Operators change the carbide mixing tube of a waterjet head by hand, and need a part that closes a collet round it and also carries a soft splash guard. The head ends in an M16 x 1.5 male thread 12 mm long; measured down from that end, the collet's foot stands 4 mm out, the tube, up to 7.14 mm across, passes through, and the guard's 11.9 mm elastic bore lies from 8.5 to 15 mm. The whole head tilts 60 degrees about a point on the work 56 mm below the thread's end, and 70 degrees with the guard pulled off and the head lifted 1 mm, among rebounding water and garnet; yearly need 200.

The nut must push the collet up and touch nothing else. Its floor therefore lies 4 mm below the end of the head, against the collet's foot. The thread runs on 1.5 mm past the end of the head, as room for tightening. A 7.3 mm hole passes either size of tube.

I turn it from 316, for the wet, and leave a hexagon 24 mm across flats for an ordinary spanner. That keeps 4 mm of metal outside the M16 thread. The thread is 11.5 mm deep.

Below the hexagon a nose 12.5 mm across and 10 long carries the guard, stretching its bore by 0.6 mm. A barb of 13.4 mm at the end holds it on, and its tapered tip lets it snap over by hand. At 60 degrees the lowest point is a corner of the hexagon, 49.2 mm up the jet and 13.9 mm out: 49.2 x cos 60 - 13.9 x sin 60 = 12.6 mm clear. At 70 degrees the same corner is lowest: 49.2 x cos 70 - 13.9 x sin 70 = 3.8 mm, which the lift of 1 mm makes 4.8 mm clear.

CAD program (CadQuery, mm):

```python
"""Nozzle nut. Built nose down, with z = 0 on the hexagon's underside, 8 mm below the end of the head's thread. Z_ sizes are heights above the point on the work."""

import math
import cadquery as cq

FINE_D, FINE_PITCH = 16, 1.5  # M16 x 1.5 of the cutting head
MIX_CLEAR = 7.3  # body and nut also pass the 7.14 tube, which takes a collet of that bore
Z_COLLET = 52
Z_NUT, NUT_H, NUT_AF, NUT_THREAD, NUT_RIM = 48, 18, 24, 11.5, 1
NUT_NOSE_D, NUT_NOSE_L, BARB_D, BARB_L = 12.5, 10, 13.4, 3  # the splash guard snaps over the barb
Z_BARB = Z_NUT - NUT_NOSE_L + BARB_L


def half_section(outside):
    """Outside of a turned piece, as (radius, z) from the bottom up."""
    return cq.Workplane("XZ").polyline([(0, outside[0][1]), *outside, (0, outside[-1][1])]).close()


def hexagon_blank(af, z0, z1):
    """What is turned on a hexagon's corners."""
    r, land = af / math.sqrt(3), af / 2 - 0.3
    rise = (r + 0.1 - land) * math.tan(math.radians(30))
    return [(land, z0), (r + 0.1, z0 + rise), (r + 0.1, z1 - rise), (land, z1)]


NUT_FLOOR = Z_COLLET - Z_NUT
NUT_OUT = [(BARB_D / 2 - 1, -NUT_NOSE_L), (BARB_D / 2, Z_BARB - Z_NUT - 0.5), (BARB_D / 2, Z_BARB - Z_NUT), (NUT_NOSE_D / 2, Z_BARB - Z_NUT), (NUT_NOSE_D / 2, 0),
           *hexagon_blank(NUT_AF, 0, NUT_H - NUT_RIM), (NUT_AF / 2 - 0.3, NUT_H)]

turned = half_section(NUT_OUT).revolve(360, (0, 0, 0), (0, 1, 0))

nut = (
    cq.Workplane("XY", origin=(0, 0, -NUT_NOSE_L))
    .polygon(6, 2 * NUT_AF / math.sqrt(3))
    .extrude(NUT_NOSE_L + NUT_H)
    .intersect(turned)
    .faces(">Z").workplane().hole(FINE_D, NUT_THREAD)
    .faces(">Z").workplane().hole(FINE_D - FINE_PITCH, NUT_H - NUT_FLOOR)
    .faces(">Z").workplane().hole(MIX_CLEAR)
)

result = nut
```
